An electrical plug is screwed to a flat on a round housing, and the joint must keep out dust and water jets to IP65. The plug's base is an octagon, 45 x 28 mm over all, with straight sides of 19 mm along its length and 12 mm at its ends; two M5 screws 35 mm apart hold it, and a 21 mm hole for the leads lies midway between them in the housing. The flat is 47 mm wide along the base's length, and 1,000 seals are needed a year.

Two screws on a flat face suit a plain sheet gasket, cut from NBR in one stroke of a steel-rule die.

It is 2 mm thick and is pressed to 1.6 mm. This 20 % squeeze takes up the unevenness of a moulded base that is held at only two points.

The outline follows the base and stands 0.6 mm proud, so a slightly misplaced gasket still covers the whole edge. At 46.2 mm it stays on the flat.

The middle hole matches the 21 mm lead hole. At least 4 mm of rubber remains between it and the edge or the screw holes. The screw holes are 5.1 mm, close round the M5 threads, so the gasket hangs on its screws during assembly and little water can follow them.

The model, in CadQuery:

```python
"""Plug gasket."""

import cadquery as cq

PLUG_BASE = (45, 28)
PLUG_BASE_ENDS = (19, 12)
PLUG_SCREW_PITCH = 35
GASKET_T = 2
GASKET_LIP = 0.6
GASKET_HOLE_D = 5.1
LEAD_HOLE_D = 21


def plug_outline(grow):
    (length, width), (side, end) = PLUG_BASE, PLUG_BASE_ENDS
    quarter = [(length / 2 + grow, end / 2 + grow / 2), (side / 2 + grow / 4, width / 2 + grow)]
    half = quarter + [(-x, y) for x, y in quarter[::-1]]
    return half + [(-x, -y) for x, y in half]


result = (
    cq.Workplane("XY")
    .polyline(plug_outline(GASKET_LIP))
    .close()
    .moveTo(0, 0)
    .circle(LEAD_HOLE_D / 2)
    .pushPoints([(-PLUG_SCREW_PITCH / 2, 0), (PLUG_SCREW_PITCH / 2, 0)])
    .circle(GASKET_HOLE_D / 2)
    .extrude(GASKET_T)
)
```
